Just before a pipette's plunger reaches its first stop, a ring magnet, 8 x 4 x 1.5 mm, draws in a steel disc on the plunger rod; this part carries the magnet inside the sliding acetal stop, and lets us set its pull on the bench, below 3 N. From the stop's underside there is an M8 x 0.75 thread through a 4 mm floor, then a bore of 11.4 mm up to the rim at 12.5 mm, where the disc lands; the magnet's face should lie about 1 mm under that rim, and a 9 x 1.5 mm O-ring in the bore has to keep the setting. The part also houses a guide bush, 5 mm across and 4.5 mm long, for the 3 mm rod, and we make 50,000 pipettes a year with one in each.

Magnetic pull changes steeply with the gap, so the holder is a screw: one turn moves the magnet 0.75 mm. At 11.5 mm long it puts the magnet's face 1 mm under the rim, where the disc can't strike it.

Above the thread, a 9 mm neck leaves 1.2 mm for the 1.5 mm O-ring. That squeezes it 20%, enough drag to stop the thread creeping. The neck's shoulder meets the stop's floor after 0.5 mm of downward setting, before the head can crush the ring. 

The bush drops into a pocket 4.7 mm deep. The magnet is glued in above it, and its 4 mm hole is too small to let the bush out.

I mould it in PA6, because glue holds on nylon better than on acetal. A slot across the lower end takes a screwdriver, and in the mould it keeps the piece from turning while the threaded sleeve unscrews.

CAD program (build123d, mm):

```python
"""Magnet holder."""

from build123d import *

GATE_FLAT = 0.5
SUB = Mode.SUBTRACT
STOP_BORE = 11.4
STOP_FLOOR = 4
HOLDER_D = 8
HOLDER_L = 11.5
HOLDER_NECK = 6.4
MAGNET_D = 8
MAGNET_T = 1.5
BUSH_D = 5
BUSH_L = 4.5
ORING_D = 9


def polygon(plane, *points):
    """A sketch through points (u, v), or (u, v, corner radius)."""
    with BuildSketch(plane) as sketch:
        Polygon(*[p[:2] for p in points], align=None)
        for p in points:
            if len(p) == 3:
                fillet(sketch.vertices().sort_by_distance((*p[:2], 0))[0], p[2])
    return sketch.sketch


def spin(*points, at=(0, 0), mode=Mode.ADD):
    """Revolves a profile of (radius, height) points about an upright axis."""
    return revolve(Pos(*at) * polygon(Plane.XZ, *points), Axis((*at, 0), (0, 0, 1)), mode=mode)


def block(x, y, z, mode=Mode.ADD):
    """A box between pairs of coordinates."""
    with Locations((x[0], y[0], z[0])):
        return Box(x[1] - x[0], y[1] - y[0], z[1] - z[0], align=Align.MIN, mode=mode)


def gate_flat(r, z0, z1):
    """A flat on the +x side of a rim of radius r, on which the gate lies."""
    return block((r - GATE_FLAT, r + 1), (-r, r), (z0, z1), SUB)


r, head, pocket, floor = HOLDER_D / 2, STOP_BORE / 2 - 0.12, MAGNET_D / 2 + 0.08, HOLDER_L - MAGNET_T
seat, ledge = BUSH_D / 2 + 0.02, floor - BUSH_L - 0.2
with BuildPart() as part:
    spin((1.9, 0), (r, 0), (r, STOP_FLOOR + 0.5), (ORING_D / 2, STOP_FLOOR + 0.5), (ORING_D / 2, HOLDER_NECK), (head, HOLDER_NECK), (head - 0.06, HOLDER_L), (pocket, HOLDER_L), (pocket, floor),
         (seat + 0.05, floor), (seat, ledge), (1.8, ledge))
    block((-2.8, 2.8), (-0.5, 0.5), (0, 1.5), SUB)
    gate_flat(head, HOLDER_NECK, HOLDER_L)

result = part.part
```
